This plate is the floor of a quadcopter's body. Datum: craft centre, nose towards −y, millimetres.

- Below: four arms, 13.5 wide, on the diagonals. M3 screws come up through them at radii 21.6 and 35, and must be driven from below with nothing held above. At full throttle each arm levers up against the plate with about 90 N.
- Above: 5 mm M3 standoffs at (±15.5, −59.5), (±11, ±26), (±9, 84).
- Camera plates, 2.5 thick, at x ±10.75, with tabs 5 long at y −45.5 and 6 long at y −61.5.
- Video transmitter: M2 threads on a 20 square about (0, 63.5).
- Capacitor, 10 across, lying from y 28.5 to 48.5, axis 4 above the top face. A 2.5 wide cable tie holds its saddle at y 37: 16 wide above your plate, with a 13 diameter ring round the can.
- Antenna clips, 4.2 × 8, at (±10.3, 93.5), open downwards: close them.

We need 3,000 a year. No carbon sheet is stocked.

The plate has to spread the arms' load and locate everything above it, so I rout it from 2.5 mm phenolic laminate. At 3,000 a year a router needs no tooling for this outline.

Four lobes follow the arms out to radius 40, 5 mm past the outer screws, so each arm bears on sheet and not on its screw. The eight arm and stack holes are 4.2 mm for press nuts, which lets the screws be driven from below.

The capacitor and the ring round it dip below the top face, where the ring is 10.2 mm wide, so they get a 10.6 × 23 mm window. Slots of 1.8 × 3.6 mm at x ±8.5 pass the tie on both sides of the saddle.

Tab slots have 0.2 mm of play and a round relief in each corner, because the bit cannot cut a square one. The tail runs to y 98.5 and stays 26 mm wide there, which covers both antenna clips. Three more windows save a little mass.

CAD program (build123d, mm):

```python
"""Bottom plate."""

from math import radians, sin, sqrt, tan
from build123d import *

PLATE_T = 2.5
ARM_SCREW_R = 35
STACK = 30.5  # standard flight stack: four M3 on a 30.5 mm square
STACK_R = STACK / sqrt(2)
M3_CLEAR = 3.2
M2_CLEAR = 2.2
PRESS_NUT_HOLE = 4.2
WINDOW_R, RELIEF_R = 0.8, 0.8  # inside corners that a 1.5 mm router bit leaves
TAIL_POST = (9, 84)
POSTS = [(side * x, y) for x, y in [(15.5, -59.5), (11, -26), (11, 26), TAIL_POST] for side in (-1, 1)]
BOTTOM_LOBE = [(18, 8.5, 6), (33, 23.5, 6.5), (23.5, 33, 6.5)]  # over each arm's root
BOTTOM_EDGE = [(12.5, -70, 2), (19.5, -60, 3), (15.5, -50, 8), (15.5, -25, 1.6), *[(x, -y, r) for x, y, r in reversed(BOTTOM_LOBE)], *BOTTOM_LOBE,
               (15, 24.5, 1.6), (14.5, 76, 10), (13.2, 98.5, 2)]  # the tail shuts the dipole's clips from below
BOTTOM_WINDOWS = [[(0, -64, 1), (5, -58, 1), (5, -46, 1), (0, -40, 1)], [(0, -9, 1), (7, 0, 1), (0, 9, 1)], [(0, 55, 1), (5, 63, 1), (0, 71, 1)]]
CAMERA_W = 19  # standard micro camera, with M2 threads in both sides
TABS, TAB_PLAY = [(-45.5, 5), (-61.5, 6)], 0.2
CHEEK_X = (CAMERA_W + PLATE_T) / 2
CAP_D = 10
CAP_L = 20
CAP_Y = 28.5
SADDLE_W = 16
CAP_BED = (CAP_D + 0.6, CAP_L + 3)  # capacitor and saddle hang into this window of the bottom plate
TIE_Y = 37
TIE_T = 1
TIE_SLOT = (1.8, 3.6)
VTX_HOLES = 20
VTX_Y = 63.5


def outline(corners, radius=0):
    """A face through corners (x, y) or (x, y, radius)."""
    points, bends = [Vector(corner[:2]) for corner in corners], []
    for k, (corner, at) in enumerate(zip(corners, points)):
        r = corner[2] if len(corner) > 2 else radius
        back, on = (points[k - 1] - at).normalized(), (points[(k + 1) % len(points)] - at).normalized()
        half = radians(back.get_angle(on)) / 2
        bends.append((at + back * (r / tan(half)), at + (back + on).normalized() * (r / sin(half) - r), at + on * (r / tan(half))) if r else (at, at))
    edges = [Edge.make_three_point_arc(*bend) for bend in bends if len(bend) == 3]
    edges += [Edge.make_line(a[-1], b[0]) for a, b in zip(bends, bends[1:] + bends[:1])]
    face = Face(Wire(edges))
    return face if face.normal_at().Z > 0 else -face


def left_and_right(half):
    """Corners on the +x side, completed by their mirror images."""
    return half + [(-x, *rest) for x, *rest in reversed(half) if x]


def tab_slots():
    """Slots for the camera plates' tabs, with a relief in each corner."""
    with BuildSketch() as slots:
        for y, length in TABS:
            with Locations((-CHEEK_X, y), (CHEEK_X, y)):
                Rectangle(PLATE_T + TAB_PLAY, length + TAB_PLAY)
                with GridLocations(PLATE_T + TAB_PLAY - RELIEF_R * 1.1, length + TAB_PLAY - RELIEF_R * 1.1, 2, 2):
                    Circle(RELIEF_R)
    return slots.sketch


tabs = tab_slots()
with BuildPart() as plate:
    with BuildSketch():
        add(outline(left_and_right(BOTTOM_EDGE)))
        for window in BOTTOM_WINDOWS:
            add(outline(left_and_right(window)), mode=Mode.SUBTRACT)
        with Locations((0, CAP_Y + CAP_L / 2)):
            RectangleRounded(*CAP_BED, 1.2, mode=Mode.SUBTRACT)
        with Locations((0, TIE_Y)), GridLocations(SADDLE_W + TIE_T, 1, 2, 1):
            RectangleRounded(*TIE_SLOT, WINDOW_R, mode=Mode.SUBTRACT)
        add(tabs, mode=Mode.SUBTRACT)
    extrude(amount=PLATE_T)
    with Locations((0, 0, PLATE_T)):
        with Locations(*POSTS):
            Hole(M3_CLEAR / 2)
        for r in (STACK_R, ARM_SCREW_R):
            with PolarLocations(r, 4, start_angle=45):
                Hole(PRESS_NUT_HOLE / 2)
        with Locations((0, VTX_Y)), GridLocations(VTX_HOLES, VTX_HOLES, 2, 2):
            Hole(M2_CLEAR / 2)

result = plate.part
```
